Wood dust must not enter a servo motor where its connector block is screwed to the flat side of the rear shield. The block's foot measures 63 × 36 mm with 2.5 mm corners; from its middle, two 14 mm lead openings lie at x = ±15 mm and four M2.5 screws at (±28.5, ±15) mm, and the faces stand 0.8 mm apart once drawn up. The shield's flat is only 61.3 mm wide between its rounded edges, and each lead opening holds an insulating bush whose 14.8 mm collar lies in the gap. The joint reaches about 100 °C, never moves, and is needed 1,500 times a year.

A static joint between two flat faces needs only a flat seal, cut from sheet with a simple knife die. FKM stands the 100 °C for years, where nitrile would harden.

- The sheet is 1 mm thick, so the 0.8 mm gap squeezes it by a fifth. Solid rubber gives way only at its edges: a sheet with holes for just the leads and screws has 1,840 mm², and that squeeze would take tens of kilonewtons, where four M2.5 screws give about 6 kN. The foot, 2.6 mm thick, would bow between its corner screws and leave the middle unsqueezed, so dust could get in. The middle is therefore cut out, which leaves a rim 2 mm wide along the long sides and 2.65 mm at the ends, where 0.65 mm lies off the shield's flat, with 1.35 mm of rubber round each screw hole.
- The rubber is of 60 Shore A, softer than the usual 70 to 75. About 380 mm² of it lie on the flat, and at 2.4 N/mm² about 0.9 kN squeezes them by a fifth. The screws are drawn up evenly until the faces stand 0.8 mm apart at the corners. Halfway along the long sides the foot still bows by about 0.1 mm, which leaves a squeeze of about a tenth there and keeps the rim shut to dust. Harder rubber would bow the foot further and leave less.
- The outline is 62.6 × 35.6 mm. It stays 0.2 mm inside the foot on every side, so the edge comes about flush with the foot when it spreads. At each end 0.65 mm reaches past the shield's flat and lies loose under the foot, which does no harm.
- The cut-out takes in both lead openings and clears the bushes' collars by 6 mm or more, so squeezed rubber can't reach them.
- Screw holes of 2.9 mm leave 1.35 mm of rubber to the edge, enough to hold the piece together during cutting and fitting.
- No rubber is left between the two openings. Both lead into the same shield, so they need no seal from each other.

The part in FreeCAD (millimetres):

```python
"""Connector gasket."""

import FreeCAD as App
import Part
from FreeCAD import Vector


def corners_of(x, y):
    return [(x, y), (-x, y), (-x, -y), (x, -y)]


CLEAR = {2: 2.4, 2.5: 2.9, 3: 3.4, 4: 4.5, 5: 5.5, 6: 6.6, 8: 9}  # ISO 273
BASE_GASKET_SHEET = 1  # FKM, 60 Shore A
BASE_W = 63
BASE_L = 36
BASE_R = 2.5
BASE_SCREWS = corners_of(28.5, 15)
SIDE_RIM = 2
END_RIM = 2.65  # 0.65 of it lies off the shield's flat
HOLE_RIM = 1.35


def centred_box(width, length):
    return Part.makeBox(width, length, BASE_GASKET_SHEET, Vector(-width / 2, -length / 2, 0))


def at_screws(radius):
    return [Part.makeCylinder(radius, BASE_GASKET_SHEET, Vector(x, y, 0)) for x, y in BASE_SCREWS]


def gasket_middle():
    """What is cut out, so that four small screws can squeeze the rim that is left."""
    middle = centred_box(BASE_W - 0.4 - 2 * END_RIM, BASE_L - 0.4 - 2 * SIDE_RIM)
    return middle.cut(at_screws(CLEAR[2.5] / 2 + HOLE_RIM))


def make_connector_gasket():
    gasket = centred_box(BASE_W - 0.4, BASE_L - 0.4)  # as cut; the drawn gap is a fifth less
    upright = [e for e in gasket.Edges if e.BoundBox.ZLength > BASE_GASKET_SHEET / 2]
    gasket = gasket.makeFillet(BASE_R, upright)
    gasket = gasket.cut(gasket_middle())
    return gasket.cut(at_screws(CLEAR[2.5] / 2))


result = make_connector_gasket()
Part.show(result)
```
